- Drives one rubber track of a small crawler, forwards and backwards.
- Datum: the track's mid-plane.
- Track: 72 mm pitch, with windows 40 mm long and 32 mm wide. Its steel cords lie 12 mm above the inside face. Guide horns stand on both sides from 18 mm off the mid-plane and reach 26 mm inward.
- One turn should lay about 580 mm of track.
- Shaft: 38 mm, with two opposite keys, 10 x 8 x 50 mm, that stand 3 mm out of it. A brake drum's hub bears 28 mm inboard of the mid-plane, and a 56 mm end washer 27 mm outboard.
- Torque: 700 N·m either way, at up to about 80 rpm.
- Mud and grit get into the teeth.
- 800 a year.

Eight teeth at 72 mm lay 576 mm a turn. The track lies on a rim of 80 mm radius, which puts its cords at 92 mm, where eight pitches just close the circle.

Ductile iron suits it: tough enough for stones, and cast with its teeth, which need no machining in a rubber track. The mould parts at the mid-plane, and the teeth draft away from it on both sides. Only the hub is turned, bored and broached.

The teeth are 19 mm high and taper from 33 mm at the root to 14 mm at the tip, so they enter and leave the 40 mm windows freely. They are 26 mm wide: 3 mm of room each side in the window, and 5 mm to the horns.

The hub is 66 mm across and fills the 55 mm between drum and washer. Each key takes 18.4 kN on 40 x 3 mm, or 153 MPa. One key alone would double that.

The model, in build123d:

```python
"""Track sprocket."""

import math
from build123d import *

def polar(centre, r, degrees):
    return (centre[0] + r * math.cos(math.radians(degrees)), centre[1] + r * math.sin(math.radians(degrees)))


SPROCKET_TEETH, SPROCKET_R, SPROCKET_W, SPROCKET_HUB = 8, 80, 26, (-28, 27)
KEYS = {28: (8, 7, 40, 4), 35: (10, 8, 50, 5), 38: (10, 8, 50, 5), 45: (14, 9, 50, 5.5)}  # DIN 6885 A by shaft: width, height, length, depth in the shaft
ADD = Mode.ADD
CUT = Mode.SUBTRACT


def upright(face):
    return face if face.normal_at().Z > 0 else -face


def outline(points, radius=0):
    """A face from its corners, rounded by radius, or by a third number at a corner."""
    corners, runs = [Vector(p[0], p[1]) for p in points], []
    for k, p in enumerate(points):
        r, here = p[2] if len(p) > 2 else radius, corners[k]
        back, on = (corners[k - 1] - here).normalized(), (corners[(k + 1) % len(points)] - here).normalized()
        half = math.radians(back.get_angle(on)) / 2
        reach = r / math.tan(half)
        runs.append((here + back * reach, here + (back + on).normalized() * (r / math.sin(half) - r), here + on * reach) if r else (here,))
    edges = []
    for run, following in zip(runs, runs[1:] + runs[:1]):
        edges += [Edge.make_three_point_arc(*run)] if len(run) > 1 else []
        edges += [Edge.make_line(run[-1], following[0])] if (run[-1] - following[0]).length > 1e-6 else []
    return upright(Face(Wire(edges)))


def oblong(x0, x1, y0, y1, radius=0):
    return outline([(x0, y0), (x1, y0), (x1, y1), (x0, y1)], radius)


def pad(face, z0, z1, mode=ADD, plane=Plane.XY, taper=0):
    """Extrudes one face or several from z0 to z1 on a plane."""
    faces = [plane.offset(z0) * f for f in (face if isinstance(face, list) else [face])]
    way = plane.z_dir * (z1 - z0)
    add([Solid.extrude_taper(f if z1 > z0 else -f, way, taper) if taper else Solid.extrude(f, way) for f in faces], mode=mode)


def spin(profile, mode=ADD, plane=Plane.XY):
    """Revolves a profile of (radius, z) about a plane's normal."""
    revolve(plane.location * (Plane.XZ * outline(profile)), Axis(plane.origin, plane.z_dir), mode=mode)


def block(x0, x1, y0, y1, z0, z1, radius=0, mode=ADD):
    pad(oblong(x0, x1, y0, y1, radius), z0, z1, mode)


def bored(z, *steps, lead=0.6):
    """The profile of a through bore from z, with a lead-in at both mouths."""
    points = []
    for d, end in steps:
        points += [(d / 2, z), (d / 2, end)]
        z = end
    (r0, z0), (r1, z1) = points[0], points[-1]
    return [(0, z0), (r0 + lead, z0), (r0, z0 + lead), *points[1:-1], (r1, z1 - lead), (r1 + lead, z1), (0, z1)]


def keyway_top(shaft):
    return shaft / 2 + KEYS[shaft][1] - KEYS[shaft][3] + 0.3


def keyway(shaft, z0, z1, twin=False):
    block(-keyway_top(shaft) * twin, keyway_top(shaft), -KEYS[shaft][0] / 2, KEYS[shaft][0] / 2, z0, z1, mode=CUT)


def sprocket_face(shrink=0):
    tooth = [(SPROCKET_R - shrink, -12, 3), (SPROCKET_R + 19 - shrink, -4 + shrink / 2, 4), (SPROCKET_R + 19 - shrink, 4 - shrink / 2, 4), (SPROCKET_R - shrink, 12, 3)]
    return outline([(*polar((0, 0), r, 360 * k / SPROCKET_TEETH + a), corner) for k in range(SPROCKET_TEETH) for r, a, corner in tooth])


def sprocket_casting(stock=0):
    z0, z1 = SPROCKET_HUB
    with BuildPart() as part:
        for side in (1, -1):
            add(Solid.make_loft([sprocket_face().outer_wire(), Pos(0, 0, side * SPROCKET_W / 2) * sprocket_face(0.5).outer_wire()]))
        spin([(0, z0 - stock), (33 + stock, z0 - stock), (33 + stock * 1.2, -15), (38, -12), (SPROCKET_R - 0.25, -12), (SPROCKET_R, 0), (SPROCKET_R - 0.25, 12), (38, 12), (33 + stock * 1.2, 15), (33 + stock, z1 + stock), (0, z1 + stock)])
    return part.part


with BuildPart() as part:
    add(sprocket_casting())
    spin(bored(SPROCKET_HUB[0], (38, SPROCKET_HUB[1])), CUT)
    keyway(38, *SPROCKET_HUB, twin=True)

result = part.part
```
